A drone's nose camera is screwed to the outside of a 2 mm plastic canopy, and rain and rinse water must not get in behind it. Taking the middle of the camera's back as datum, that back is a flat 84 x 29 mm shape with fully round ends, a 10 mm port for the leads passes through the canopy at the datum, and two M3 screws pull the camera on from inside at 22 mm to either side. The seal between them works outdoors in sun and crop chemicals, and 200 are needed a year.

Two screws on a thin plastic wall can't press hard, so the seal has to be soft and cover the whole face. A flat piece of soft closed-cell EPDM sponge sheet does that, and the rubber stands up to sun and water. Solid EPDM won't do: the face is about 2060 mm2, and to squeeze that by a fifth takes well over 1 kN, while soft sponge at about 0.05 MPa takes some 100 N, or 50 N a screw. Solid rubber would also bulge out past the camera's edge, where sponge gives way within itself.

It is 1 mm thick and the screws squeeze it to about 0.8 mm, enough to follow small waves in a formed canopy. The outline is 83 x 28 mm, half a millimetre inside the camera's edge all round, so no rubber shows or peels.

The middle hole is 10 mm, like the port. The screw holes are 3.4 mm, so the rubber closes round both screws as well as the leads' port. Everything is cut straight through the sheet in one plane.

CAD program (OpenSCAD, mm):

```openscad
// Camera gasket.

$fn = 96;

clear_m3 = 3.4;   // clearance drill
camera_screw_x = 22;
camera_port = 10;
camera_size = [84, 29, 11];
pad_t = 1;
eps = 0.01;

module slot(length, width) {
    hull()
        for (side = [-1, 1])
            translate([side * (length - width) / 2, 0])
                circle(d = width);
}

module drill(x, d) {
    translate([x, 0, -eps])
        cylinder(d = d, h = pad_t + 2 * eps);
}

difference() {
    linear_extrude(pad_t)
        slot(camera_size[0] - 1, camera_size[1] - 1);
    drill(0, camera_port);
    for (side = [-1, 1])
        drill(side * camera_screw_x, clear_m3);
}
```
